The rotor sits in the neck of a mixer cartridge. It turns with the lever to set temperature and bears the pin on which the lever's stem tilts to set flow. Z is measured from the cartridge's seat.

- Shell: bore 22 mm up to a thrust face at Z 19.5, then a 15.3 mm neck to Z 27.5. Two opposite stops, 20° wide, reach in to radius 9 from Z 17 to 19.5. Swing wanted: 100°.
- Sliding carrier below: 17.6 mm plate with its top at Z 14.3, and a tongue 12 mm wide up to Z 16.6.
- Stem: 7 mm thick and 6.5 mm wide at the pin, narrowing to 5.2 mm under its shoulders and toward a 5 mm round end, centred 8.5 mm below the pin. It tilts 12° each way on a 3 x 14 mm pin at Z 24. Its shoulders land at Z 30.5, 4 to 6 mm from the axis.
- Toothed ring on Z 27.5 to 30.5: 40 teeth, 14.9 mm across their roots, 0.35 mm deep.
- Loads: 3 N·m on the stops, 590 N under a shoulder, 150 N upward thrust.
- Greased, 70 °C, damp. 40,000 a year.

The 590 N under the stem's shoulder decides the material. It lands on about 1.6 x 7 mm, so 52 MPa, too much for acetal at 70 °C. PA6-GF30 bears it and is tough against knocks. It swells in the damp, so the 15 mm journal has 0.15 mm of room all round.

A 17.6 mm flange thrusts against the shell. Two 60° ears on it meet the 20° stops, which leaves 180 - 60 - 20 = 100° of swing. At 3 N·m each ear carries about 153 N on 1.6 x 2.5 mm, or 38 MPa. Below, two rails leave a 12.2 mm channel for the carrier's tongue.

The stem's slot is narrowest near the pin and widens to both ends, so it clears the tilt and each mould half can draw its own side. Slides core the 3.1 mm pin hole. The 14 mm pin ends inside the journal, and the neck keeps it in. The top carries 40 teeth, 14.7 mm across, for a loose fit in the ring.

CAD program (CadQuery, mm):

```python
"""Rotor."""

import math

import cadquery as cq

PLAY, DRAFT = 0.2, 0.6  # of moulded pieces
RAIL_UNDER = 14.3
ROTOR_UNDER = 17
THRUST = 19.5
PIVOT = 24
NECK_TOP = 27.5
ROTOR_TOP = 30.5
SHELL_D = 25
SHELL_BORE = 22
JOURNAL_D = 15
ROTOR_D = 17.6
TONGUE = (13, 12)
EAR = 60
TEETH = 40
TOOTH_H = 0.35
TEETH_D = 14.7
STEM_T = 7
PIN_HOLE = 3.1


def serration(d):
    """The points of the teeth between rotor and limit ring."""
    points = []
    for k in range(2 * TEETH):
        r, a = d / 2 - TOOTH_H * (k % 2), math.radians(k * 180 / TEETH)
        points.append((r * math.cos(a), r * math.sin(a)))
    return points


# Turns in the shell's neck for cold and hot, and bears the stem's pin
ear_r = SHELL_BORE / 2 - 2 * PLAY
ear_x = ear_r * math.sin(math.radians(EAR / 2))
ear_y = ear_r * math.cos(math.radians(EAR / 2))
ear = (
    cq.Workplane("XY", origin=(0, 0, ROTOR_UNDER))
    .lineTo(ear_x, ear_y)
    .threePointArc((0, ear_r), (-ear_x, ear_y))
    .close()
    .extrude(THRUST - ROTOR_UNDER)
)

# rails that guide the carrier
channel = (
    cq.Workplane("XY", origin=(0, 0, RAIL_UNDER))
    .rect(SHELL_D, TONGUE[1] + PLAY)
    .extrude(ROTOR_UNDER - RAIL_UNDER)
)

journal = (
    cq.Workplane("XY", origin=(0, 0, THRUST))
    .circle(JOURNAL_D / 2)
    .extrude(NECK_TOP - THRUST, taper=DRAFT)
)

teeth = (
    cq.Workplane("XY", origin=(0, 0, NECK_TOP))
    .polyline(serration(TEETH_D))
    .close()
    .extrude(ROTOR_TOP - NECK_TOP)
)

# slot, clear of the stem at both ends of its tilt
slot = (
    cq.Workplane("XY", origin=(0, 0, ROTOR_UNDER))
    .rect(8.6, STEM_T + 2 * PLAY)
    .workplane(offset=PIVOT + 1 - ROTOR_UNDER)
    .rect(7.3, STEM_T + PLAY)
    .workplane(offset=ROTOR_TOP - PIVOT - 1)
    .rect(8.7, STEM_T + PLAY + PLAY / 2)
    .loft(ruled=True)
)

pin_hole = (
    cq.Workplane("XZ", origin=(0, 0, PIVOT))
    .circle(PIN_HOLE / 2)
    .extrude(SHELL_D / 2, both=True)
)

rotor = (
    cq.Workplane("XY", origin=(0, 0, RAIL_UNDER))
    .circle(ROTOR_D / 2)
    .extrude(THRUST - RAIL_UNDER)
    .cut(channel)
    .union(ear)  # flange with two stop ears
    .union(ear.mirror("XZ"))
    .union(journal)
    .union(teeth)
    .cut(slot)
    .cut(pin_hole)
)

result = rotor
```
